- Job: second lever of a plier-type hole punch. It holds the pad that the cutter lands on, and has one handle.
- Datum: pivot axis, tool open; x toward the handles, y away from this handle. Closing turns the lever 15° anticlockwise.
- Pivot pin: 6.85 mm through the lower side, stepping to 6 mm at the upper side.
- The other lever, 14.5 mm wide, swings on the same pin inside this one and is passed through it handle first. Both handles should be equally wide.
- Pad: 9 mm head, 3.4 mm stem, base centred at (-50.7, 17.1), facing 265°. Flat work must reach 15 mm from the pad's centre toward the pivot.
- Open stop: a 5.5 mm round head at (22.7, 7.8), 2.3 mm high on the other lever's lower face; 860 N.
- A spring leg presses inside the handle near (45.9, -33.4).
- Loads: 850 N at the pad, 408 N from the palm at 110 mm.
- Damp storage; 100,000 a year.

The other lever has to pass through this one while both handles stay 14.5 mm wide. The channel therefore opens into two plates at the pivot, each stepped outward by 2.3 mm. That puts them 15.1 mm apart, with 0.3 mm of play on each side.

It is pressed from 2 mm C45 strip, hardened and painted. The steps run along lines at 35°, so that they leave the punch. Where they meet the slot they are rounded, because a crease there would start a crack. I estimate about 670 MPa at the worst point, to be tested.

The jaw's web faces the cutter and gives the pad a flat seat, 4.5 mm wide between rounded corners, with a 3.5 mm hole. Behind the seat it bends toward the cutter's side and crosses the plane of the pad's face, so flat work reaches about 16.7 mm.

Only the lower plate has the stop lug, which meets the round head. The pivot hole is 7 mm in the lower plate and 6 mm in the upper, to suit the stepped pin.

CAD program (FreeCAD, mm):

```python
"""Anvil lever."""

from math import atan2, copysign, cos, degrees, radians, sin, tan

import FreeCAD as App
import Part
from FreeCAD import Vector

SHEET, WIDTH, SIDE_PLAY = 2, 14.5, 0.3
HALF = WIDTH / 2
WIDE = HALF + SIDE_PLAY + SHEET  # half the width over the joint plates
BACK_R, JAW_R, THROAT_R = 7, 5, 6  # corners of the channel: handles, anvil seat, root of the jaw
STROKE = 15  # degrees from open to cut through
PIVOT_HOLE, PIVOT_TAIL_HOLE = 7, 6
RIVET_PLAY = 0.1
DIMPLE_D, DIMPLE_DEEP, DIMPLE_PITCH = 1, 0.2, 2.8
DIMPLE_ROWS = (-80, -57, -34, 34, 57, 80)  # degrees from the crown
DIMPLE_FROM, DIMPLE_COUNT = 36, 25  # from the far end of the back
ARM = 55
ARM_ANGLE = 209
JAW_BACK = [(-39, 16, 14), (-26.5, 5.5, 20)]
HANDLE_BACK = [(23, -26.5), (33, -34, 45), (72, -47, 150), (150, -53)]
ANVIL_EDGE = [(-62, 23.5, 0), (-42, 22.5, 80), (-8, 16.5, 60), (9, 10.5, 35), (46, -25, 60), (78, -35, 140),
              (137, -41, 13), (146.5, -60, 0), (8, -60, 0), (18.5, -18, 2.5), (12.5, -14.5, 8), (-7, -10, 12),
              (-16.5, 4, 8), (-30, 0, 0), (-62, 0, 0)]  # the slot ends deep, to leave no sharp lip
JAW_DEPTH, HANDLE_DEPTH = 36, 24  # of the channel before trimming
SEAT_L, NOSE_AHEAD = 7, 0.5
STEP_ANGLE = 35  # the joint plates step outward along lines of this direction
JOINT = [(-18.5, 16.5, HALF, THROAT_R, JAW_DEPTH), (-18.5, 11.5, WIDE, THROAT_R, 42), (-19.5, -5, WIDE, BACK_R, 64),
         (-4.5, -20, WIDE, BACK_R, 34), (0.5, -24.5, HALF, BACK_R, HANDLE_DEPTH), (1, -26, HALF, BACK_R, HANDLE_DEPTH)]
BLENDS = {1: 2.5, 3: 2, 4: 1}  # at these sections the steps are rounded, so far to each side: a crease would crack at the slot
LUG_EDGE = [(2.5, 4.5, 3), (2.5, 0, 1.5), (-10, 0, 3)]  # opening stop, from where it meets the stop rivet
AIM, EDGE_R = 100, 27  # direction of the tube at work, 10 degrees off the anvil's travel; turret centre to cutting edge
ANVIL_H = 3.5
ANVIL_HOLE = 3.5
STOP_R, STOP_ANGLE = 24, 19  # so far out that the closing plate clears it until 4 degrees past the cut
STOP_HEAD_D = 5.5


def frame(x=0, y=0, angle=0):
    """A place in the XY plane, turned about Z."""
    return App.Placement(Vector(x, y, 0), App.Rotation(Vector(0, 0, 1), angle))


HUB_AT = ARM * cos(radians(ARM_ANGLE)), ARM * sin(radians(ARM_ANGLE))
ANVIL = frame(angle=-STROKE) * frame(*HUB_AT, AIM) * frame(EDGE_R + ANVIL_H)  # square to the tube when closed
NOSE = ANVIL * frame(0, NOSE_AHEAD)
STOP = frame(angle=STOP_ANGLE) * frame(STOP_R)
LUG = STOP * frame(0, (STOP_HEAD_D + RIVET_PLAY) / 2)
STEPS = frame(angle=STEP_ANGLE)


def flat(place):
    return place.Base.x, place.Base.y


def rounded(corners):
    """An open line through corners (x, y, radius)."""
    edges = []
    last = Vector(*corners[0][:2])
    for before, (x, y, radius), after in zip(corners, corners[1:-1], corners[2:]):
        corner = Vector(x, y, 0)
        if not radius:
            edges.append(Part.LineSegment(last, corner).toShape())
            last = corner
            continue
        back, ahead = ((Vector(*c[:2]) - corner).normalize() for c in (before, after))
        half_angle = back.getAngle(ahead) / 2
        run = radius / tan(half_angle)
        start, end = corner + back * run, corner + ahead * run
        middle = corner + (back + ahead).normalize() * (radius / sin(half_angle) - radius)
        edges.append(Part.LineSegment(last, start).toShape())
        edges.append(Part.Arc(start, middle, end).toShape())
        last = end
    edges.append(Part.LineSegment(last, Vector(*corners[-1][:2])).toShape())
    return Part.Wire(edges)


def closed(corners):
    """The outline through such corners, sharp at the first."""
    return rounded([*corners, corners[0]])


def upright(place):
    """The plane through a place's x and the Z axis."""
    return place * App.Placement(Vector(0, 0, 0), App.Rotation(Vector(1, 0, 0), 90))


def section(place, half, corner, depth, inset):
    """The outline of a channel's section: its back at place, its mouth toward that place's x."""
    side = half - inset
    radius = corner - inset
    outline = closed([(depth, -side, 0), (depth, side, 0), (inset, side, radius), (inset, -side, radius)])
    outline.Placement = upright(place)
    return outline


def first_section(back, depth, inset):
    """The section at the start of a handle's back, its mouth to the left."""
    (x0, y0), (x1, y1, _) = back[:2]
    return section(frame(x0, y0, degrees(atan2(y1 - y0, x1 - x0)) + 90), HALF, BACK_R, depth, inset)


def between(a, b, share):
    return [u + (v - u) * share for u, v in zip(a, b)]


def joint_sections(k, inset):
    """The joint's k-th section, or the three that round a step off there."""
    corner = JOINT[k]
    rows = [corner]
    if k in BLENDS:
        start, end = (between(corner, row, BLENDS[k] / abs(row[1] - corner[1])) for row in (JOINT[k - 1], JOINT[k + 1]))
        rows = [start, between(corner, between(start, end, 0.5), 0.5), end]
    return [section(STEPS * frame(back, across), *sizes, inset) for back, across, *sizes in rows]


def loft(sections):
    """A smooth solid through sections, of degree 8 at most."""
    return Part.makeLoft(sections, True, False, False, 8)


def anvil_form(inset=0):
    """The anvil lever's channel, filled: nose, seat, jaw, stepped joint and handle."""
    seat_end, jaw_end = ANVIL * frame(0, -SEAT_L), STEPS * frame(*JOINT[0][:2])
    nose, seat = (section(place, HALF, JAW_R, JAW_DEPTH, inset) for place in (NOSE, seat_end))
    handle = first_section(HANDLE_BACK, HANDLE_DEPTH, inset)
    joint = [joint_sections(k, inset) for k in range(len(JOINT))] + [[handle]]
    jaw_path = rounded([flat(seat_end), *JAW_BACK, flat(jaw_end)])
    handle_path = rounded(HANDLE_BACK)
    side = HALF - inset
    half_nose = closed([(inset, 0, 0), (JAW_DEPTH, 0, 0), (JAW_DEPTH, side, 0), (inset, side, JAW_R - inset)])
    tip = Part.Face(half_nose).revolve(Vector(0, 0, 0), Vector(-1, 0, 0), 180)
    tip.Placement = upright(NOSE)
    pieces = [loft([nose, seat]), jaw_path.makePipeShell([seat, *joint[0]], True, False)]
    for before, after in zip(joint, joint[1:]):
        pieces.append(loft([before[-1], after[0]]))
        if len(after) > 1:
            pieces.append(loft(after))
    pieces.append(handle_path.makePipeShell([handle], True, False))
    return tip.multiFuse(pieces)


def point_along(line, distance):
    """The point so far along a line, and the line's direction there."""
    for edge in line.Edges:
        if distance <= edge.Length:
            break
        distance -= edge.Length
    at = edge.getParameterByLength(distance)
    return edge.valueAt(at), edge.tangentAt(at)


def dimples(corners):
    """Balls that leave the grip dimples in a handle's back."""
    back = rounded(corners)
    ball_r = (DIMPLE_D**2 / 4 + DIMPLE_DEEP**2) / (2 * DIMPLE_DEEP)
    turn = App.Rotation(Vector(0, 0, -1), Vector(0, 1, 0), Vector(1, 0, 0))  # the balls' poles lie along the handle
    lift = BACK_R + ball_r - DIMPLE_DEEP
    balls = []
    for k in range(DIMPLE_COUNT):
        crown, along = point_along(back, back.Length - DIMPLE_FROM - k * DIMPLE_PITCH)
        inward = Vector(-along.y, along.x, 0)
        for row in map(radians, DIMPLE_ROWS):
            height = copysign(HALF - BACK_R, row) + lift * sin(row)
            centre = crown + inward * (BACK_R - lift * cos(row)) + Vector(0, 0, height)
            ball = Part.makeSphere(ball_r)
            ball.Placement = App.Placement(centre, turn)
            balls.append(ball)
    return balls


def lower_outline():
    """The lower plate's outline: the stop lug stands in place of one corner."""
    lug = [(*flat(LUG * frame(x, y)), radius) for x, y, radius in LUG_EDGE]
    return closed(ANVIL_EDGE[:3] + lug + ANVIL_EDGE[4:])


upper_trim = Part.Face(closed(ANVIL_EDGE)).extrude(Vector(0, 0, 2 * WIDE))
lower_trim = Part.Face(lower_outline()).extrude(Vector(0, 0, -2 * WIDE))
trim = upper_trim.fuse(lower_trim).removeSplitter()
pivot_tail_hole = Part.makeCylinder(PIVOT_TAIL_HOLE / 2, 2 * WIDE, Vector(0, 0, -WIDE))
pivot_hole = Part.makeCylinder(PIVOT_HOLE / 2, WIDE, Vector(0, 0, -WIDE))
anvil_hole = Part.makeCylinder(
    ANVIL_HOLE / 2,
    3 * SHEET,
    ANVIL.multVec(Vector(-1.5 * SHEET, 0, 0)),
    ANVIL.Rotation.multVec(Vector(1, 0, 0)),
)

result = (
    anvil_form()
    .common(trim)
    .cut(anvil_form(SHEET))
    .cut(dimples(HANDLE_BACK))
    .cut(pivot_tail_hole)
    .cut(pivot_hole)
    .cut(anvil_hole)
    .removeSplitter()
)
Part.show(result)
```
